Please design the lining between a tempered glass pane and the steel rail along its edge, in the door of a vacuum oven. The same part goes on the top and bottom edges.

Depths count from the pane's rear face, heights from the door's centre.

- Pane: 348 mm square within 1 mm, 12.7 mm thick within 0.3 mm, with 0.5 mm chamfers. Its edge lies at 175 mm in the lower rail, where it stands with 38 N, and at 173 mm in the upper one.
- Rail: a steel channel with its floor at 176 mm and both sides reaching in to 166 mm. One side is 3 mm behind the glass, the other 1 mm in front of it. The rear inside corner has a 1 mm radius.
- Load: three springs push the rail backward at 189 mm, beyond the glass, with up to 18.5 N each. The rail must stay square on the pane.

The chamber's rim close by may reach an estimated 150 °C, and the glass is wiped with alcohol. Yearly need: 1,200.

Steel must not touch the glass, and the springs, which push outside the glass edge, must not tip the rail. Silicone of 70 Shore A takes the heat. The section is constant, so it is extruded and cut to the pane's 348 mm.

It is a channel 16.7 mm wide and 10 mm high that fills the rail. Floor and front leg are 1 mm thick. Both outer corners are rounded to 1 mm; the rear one seats in the rail's bend.

The rear leg is 2 mm thick and stands 1 mm off the glass. Only a rib near its edge touches, squeezed by 0.7 mm. A narrow rib gives way more easily than a full face, so a pane 0.3 mm too thin is still gripped and a thick one goes in with less force.

The grip is an estimated 630 N, to be tested. In the upper rail the springs tip with 55 N × 16.5 mm = 0.9 N m about the glass's chamfer; the rib holds against them with 630 N × 5 mm = 3.2 N m.

The smallest pane sets the rib's height. One that is 0.3 mm thin and 1 mm short squeezes the rib by only 0.4 mm: about 360 N × 4 mm = 1.4 N m stand against 55 N × 17.5 mm = 1.0 N m, and the rail stays square. A rib 0.2 mm lower is squeezed by only 0.2 mm there; it holds with about 180 N × 4 mm = 0.7 N m, and the rail tips. The thickest pane squeezes the rib by 1 mm, so its fitting is to be tested too.

The part in FreeCAD (millimetres):

```python
"""Edge pad. A channel of silicone, 70 Shore A, that keeps the steel off the glass and holds the rail square on it."""

import FreeCAD as App
import Part
from FreeCAD import Vector

PANE = 348
PANE_T = 12.7
PAD = 1
PAD_LAP = 8
PAD_BACK, PAD_RIB, RIB_SQUEEZE = 3, 1, 0.7  # a rib near the rear leg's edge grips a pane of nominal size with an estimated 630 N, and the smallest with 360 N, against the springs that tip the rail
GLAZING_PLAY = 2  # over the pane, which stands in the lower rail
PAD_FLOOR = (PANE + GLAZING_PLAY) / 2

low, top, back, front = PANE / 2 - PAD_LAP, PAD_FLOOR + PAD, -PAD_BACK, PANE_T + PAD
rib = [(x, low + i * PAD_RIB) for i, x in enumerate((-PAD_RIB, RIB_SQUEEZE, RIB_SQUEEZE, -PAD_RIB))]
channel = [(-PAD_RIB, PAD_FLOOR), (PANE_T, PAD_FLOOR), (PANE_T, low), (front, low), (front, top), (back, top), (back, low)]
points = [Vector(x, -PANE / 2, z) for x, z in rib + channel]
part = Part.Face(Part.makePolygon(points + points[:1])).extrude(Vector(0, PANE, 0))

# the two long edges at the top
corners = [e for e in part.Edges if abs(e.CenterOfMass.z - top) < 1e-6 and abs(e.CenterOfMass.y) < 1e-6 and e.Length > PANE - 1]
result = part.makeFillet(PAD, corners)
Part.show(result)
```
